- Covers a servo amplifier in a cabinet. It slides on from the front over a finished metal chassis.
- Datum: front lower left corner; x right, y back, z up.
- The chassis fills the left rear, x 0–24, from y = 62.6, and its fins need open air. Its back plate, 50 × 168, starts at y = 131.3.
- Left barbs: 8 wide, 0.9 high, tips at x = 1.35, z 19 and 149, catching at y = 73.4. Right barbs: ribs 4 wide, tips at x = 49.3, z 26 and 142, catching at y = 128.4.
- Through the front (x; z): display window 6.15–34.85; 143.65–162.85. USB 38.6–42.5; 132.5–140.3. Signal socket 32.5–42.5; 77.5–130.5. Encoder socket 26.9–42.5; 66–75.4. Power plug 30–44; 13.1–60.1. Earth block 34–45; 3.2–12.4.
- Two 2 mm wires leave at the bottom front, x 28.2–32.4.
- Warm air must rise through; IP20; flame-retardant.
- Room 60 × 190; 100,000 a year.

One moulding with no screws suits 100,000 a year. PC-ABS V0 is tough enough for snaps and does not feed a flame.

The box is 50 × 168, like the back plate, and 131.2 deep. The wall is 2.6 at the front. The inside opens by 0.55° toward the rear, which frees the long core and thins the wall to about 1.4 there.

The left side stops at y = 72.5, so the fins stay in open air. Two tongues, 15 wide and freed by slits, run on to y = 77 and snap over the left barbs. Slots in the right wall catch the other two.

Vents of 2.3 × 4.6 in the top and floor let air rise, yet are too small for a finger. The three signal sockets share one stepped opening, the power plug and the earth block another, each with a little play. A notch in the lower edge lets the wires out. Fine grooves flank the display.

The model, in CadQuery:

```python
"""Case."""

import math
import cadquery as cq

MOULD_R = 0.6
AMP_W, AMP_H, AMP_D = 50, 168, 135
MID = AMP_H / 2
HOOK_Z = (26, 142)
HOOK_Y = 125
HOOK_T = 4
HOOK_CATCH = 128.4
WALL, CASE_DRAFT, CASE_END = 2.6, 0.55, 131.2  # wall and inside draft
STEP_X, STEP_Z, LIP_T, FRONT_BLEND = 17, 4.3, 2.2, 0.8
CUT_X, CUT_Y, SIDE_END, SIDE_DROP = 24.4, 62, 72.5, 1.5
TAB_Z, TAB_W, TAB_END, TAB_ROOT, TAB_SLIT = (19, 149), 15, 77, 67, 1.2
TAB_WINDOW = (70.6, 73.5, 10)
VENT, VENT_FIRST, VENT_PITCH, VENT_COUNT, VENT_FRONT_ROWS, VENT_REAR_COLUMNS = (2.3, 4.6), (4.7, 5.6), (3.7, 6.2), (12, 20), 9, 5
VENT_INLET_ROW = 4
WINDOW_X, WINDOW_Z, SCOOP_X, SCOOP_DEPTH = (6, 35), (143.5, 163), 42, 1
RIBS, RIB_Z, RIB_PITCH, RIB_GROOVE, RIB_DEPTH = 11, 143.3, 1.88, 1.1, 0.45
OPENINGS = [(37.4, 43.4, 130, 141.3), (31.6, 43.4, 76, 131.2), (24.3, 43.4, 65.4, 76.8), (29.5, 44.4, 12.8, 61.4), (33.5, 46.8, 2.8, 13)]
WIRE_SLOT = (28, 32.6, 24, 3.2)  # the two wires leave here


def slope(depth, angle):
    return depth * math.tan(math.radians(angle))


def outline(points, radius):
    return cq.Sketch().polygon([*points, points[0]]).vertices().fillet(radius)


def block(x0, x1, y0, y1, z0, z1):
    return cq.Workplane("XY").box(x1 - x0, y1 - y0, z1 - z0, centered=False).translate((x0, y0, z0))


def case_room():
    """The inside of the case, which widens toward its open back."""
    low = STEP_X + WALL + 0.4
    points = [(WALL, STEP_Z + WALL), (low, STEP_Z + WALL), (low, WALL), (AMP_W - WALL, WALL), (AMP_W - WALL, AMP_H - WALL), (WALL, AMP_H - WALL)]
    grow = slope(AMP_D - WALL, CASE_DRAFT)
    wide = [(x + (grow if x > AMP_W / 2 else -grow), z + (grow if z > MID else -grow)) for x, z in points]
    return (
        cq.Workplane("XZ", origin=(0, WALL, 0))
        .placeSketch(outline(points, MOULD_R), outline(wide, MOULD_R).moved(cq.Location((0, 0, WALL - AMP_D))))
        .loft(ruled=True)
        .faces("<Y")
        .edges()
        .fillet(MOULD_R - 0.1)
    )


def vents(first_row, columns):
    """Middles of the vents: all columns over the front bay, the right-hand ones beside the chassis."""
    return [(VENT_FIRST[0] + VENT_PITCH[0] * i, VENT_FIRST[1] + VENT_PITCH[1] * k) for i in columns for k in range(first_row, VENT_COUNT[1])
            if k < VENT_FRONT_ROWS or i >= VENT_COUNT[0] - VENT_REAR_COLUMNS]


def rib_grooves(x, run):
    """The grooves between the ribs, starting at x and running along a vector."""
    profile = [(-SCOOP_DEPTH, -RIB_GROOVE / 2), (0, -RIB_GROOVE / 2), (RIB_DEPTH, -RIB_GROOVE / 5), (RIB_DEPTH, RIB_GROOVE / 5), (0, RIB_GROOVE / 2), (-SCOOP_DEPTH, RIB_GROOVE / 2)]
    wire = cq.Wire.makePolygon([cq.Vector(x, y, z) for y, z in profile], close=True)
    groove = cq.Solid.extrudeLinear(wire, [], cq.Vector(*run))
    return (
        cq.Workplane("XY")
        .pushPoints([(0, 0, RIB_Z + RIB_PITCH * k) for k in range(RIBS)])
        .eachpoint(lambda loc: groove.moved(loc))
    )


def side_cut():
    """What goes from the left side behind the front bay, leaving two snap tabs."""
    cut = block(0, WALL, SIDE_END, CASE_END, 0, AMP_H).union(
        cq.Workplane("YZ")
        .polyline([(CUT_Y, AMP_H), (SIDE_END, AMP_H - SIDE_DROP), (SIDE_END, AMP_H)])
        .close()
        .extrude(WALL)
    )
    for z in TAB_Z:
        cut = (
            cut.union(block(0, WALL, TAB_ROOT, SIDE_END, z - TAB_W / 2 - TAB_SLIT, z + TAB_W / 2 + TAB_SLIT))
            .cut(block(0, WALL, TAB_ROOT, TAB_END, z - TAB_W / 2, z + TAB_W / 2))
            .union(block(0, WALL, *TAB_WINDOW[:2], z - TAB_WINDOW[2] / 2, z + TAB_WINDOW[2] / 2))
        )
    return cut


def make_case():
    case = (
        cq.Workplane("XZ")
        .polyline([(0, STEP_Z), (STEP_X, STEP_Z), (STEP_X + 0.4, 0), (AMP_W, 0), (AMP_W, AMP_H), (0, AMP_H)])
        .close()
        .extrude(-CASE_END)
    )
    # the front runs on down as a lip
    lip = (
        cq.Workplane("YZ")
        .polyline([(0, 0), (LIP_T, 0), (LIP_T + 0.3, STEP_Z), (0, STEP_Z)])
        .close()
        .extrude(STEP_X + 0.4)
    )
    case = case.union(lip).faces("<Y").edges("not <Z").fillet(FRONT_BLEND)
    case = case.cut(case_room())
    # open at the rear left, round the chassis; the side runs on to two snap tabs
    case = case.cut(block(WALL - 0.55, CUT_X, CUT_Y, CASE_END, 0, AMP_H)).cut(side_cut())
    for z in HOOK_Z:
        case = case.cut(block(AMP_W - WALL, AMP_W, HOOK_Y, HOOK_CATCH + 0.1, z - HOOK_T / 2, z + HOOK_T / 2))
    case = case.cut(block(*WIRE_SLOT[:2], 0, WIRE_SLOT[2], 0, WIRE_SLOT[3]))
    # front: window, sockets, and a ribbed band that dips toward the window
    for x0, x1, z0, z1 in OPENINGS + [WINDOW_X + WINDOW_Z]:
        case = case.cut(block(x0, x1, 0, WALL, z0, z1))
    scoop = (
        cq.Workplane("XY", origin=(0, 0, WINDOW_Z[0] - 0.9))
        .polyline([(WINDOW_X[1], 0), (SCOOP_X, 0), (WINDOW_X[1], SCOOP_DEPTH)])
        .close()
        .extrude(WINDOW_Z[1] - WINDOW_Z[0] + 0.9)
    )
    case = (
        case.cut(scoop)
        .cut(rib_grooves(0, (WINDOW_X[0], 0, 0)))
        .cut(rib_grooves(SCOOP_X, (AMP_W - SCOOP_X, 0, 0)))
        .cut(rib_grooves(SCOOP_X, (WINDOW_X[1] - SCOOP_X, SCOOP_DEPTH, 0)))
    )
    # vent grids in the top and the floor; the floor's leaves out the front rows and the step
    inlet = [i for i in range(VENT_COUNT[0]) if not STEP_X - VENT[0] < VENT_FIRST[0] + VENT_PITCH[0] * i < STEP_X + WALL + VENT[0]]
    for z, middles in ((AMP_H, vents(0, range(VENT_COUNT[0]))), (STEP_Z, vents(VENT_INLET_ROW, inlet))):
        case = case.cut(
            cq.Workplane("XY", origin=(0, 0, z)).pushPoints(middles).box(*VENT, 2 * (STEP_Z + 1), combine=False)
        )
    return case


result = make_case()
```
